On top of a toy quadcopter, one push button starts and stops it. It passes a finger's push down to a small switch on the circuit board. Heights are from the floor under the aircraft, in mm, on the button's own axis.
- Panel: top face z 48.75 to 48.83 round the hole; hole ∅10.3; underside of the collar round the hole z 46.4, ∅12.4.
- Switch: plunger ∅3.5, top at z 35; travel 0.25 at 1.6 N.
- Guide sleeve below the panel: bore ∅2.7, outside ∅4.7, top at z 46.85.
- It must not fall out, must not press the switch through moulding tolerances, and must not be pressed by a flat object lying on the panel.
- 100,000 a year, dry use.

Two faults would ruin this button: a switch held down by tolerances, and one pressed in a packed bag. Against the first, the stem rests on the plunger at z 35 while the flange stays 0.3 mm below the panel's collar, so small errors in height are taken up there. Against the second, the crown ends at z 48.75, level with the lowest part of the panel's face round the hole and 0.08 mm below the highest, so a flat object rests on the panel. Errors in height would have to raise the crown by at least the switch's travel of 0.25 mm before such an object could press the switch.

The crown is 10 mm across and 1.3 mm thick, with a shallow dome inside a raised rim. A 12.2 mm flange keeps it from coming out upward. The stem tapers from 2.2 to 1.8 mm, which is its draft, and runs in the sleeve with 0.25 mm to spare all round at the top. The crown sits 0.6 mm above the sleeve, more than the 0.25 mm of travel. ABS, moulded in one pull along the axis, is ample for 1.6 N.

The model, in FreeCAD:

```python
"""Button. It rests on the switch with its flange clear of the panel, so that tolerances cannot press the switch; it is flush, so that a flat face cannot."""

import math

import FreeCAD as App
import Part
from FreeCAD import Vector

THIN = 1.0
BUTTON_D = 10
BUTTON_TOP = 48.75
BUTTON_SEAT = 46.4
BUTTON_LIFT = 0.3
BUTTON_T = 1.3
BOARD, BOARD_Z = (38, 42, 1.0), 29
BOARD_TOP = BOARD_Z + BOARD[2]
SWITCH_H = 5

r, brim = BUTTON_D / 2, BUTTON_SEAT - BUTTON_LIFT
flange = brim - THIN
foot, under = BOARD_TOP + SWITCH_H, BUTTON_TOP - BUTTON_T

points = [(r - 1.3, BUTTON_TOP - 0.25), (r - 1, BUTTON_TOP), (r - 0.3, BUTTON_TOP), (r, BUTTON_TOP - 0.3), (r, brim), (r + 1.1, brim),
          (r + 1.1, flange), (r - THIN, flange), (r - THIN - 0.05, under), (1.1, under), (0.9, foot), (0, foot), (0, BUTTON_TOP)]
rim = [Vector(x, 0, z) for x, z in points]

# The domed top is level at the axis
width, drop = rim[0].x, BUTTON_TOP - rim[0].z
dome_r = (width**2 + drop**2) / (2 * drop)
half = math.asin(width / dome_r) / 2
middle = Vector(dome_r * math.sin(half), 0, BUTTON_TOP - dome_r * (1 - math.cos(half)))
dome = Part.Arc(rim[-1], middle, rim[0]).toShape()

profile = Part.Face(Part.Wire(Part.makePolygon(rim).Edges + [dome]))
result = profile.revolve(Vector(0, 0, 0), Vector(0, 0, 1), 360)
Part.show(result)
```
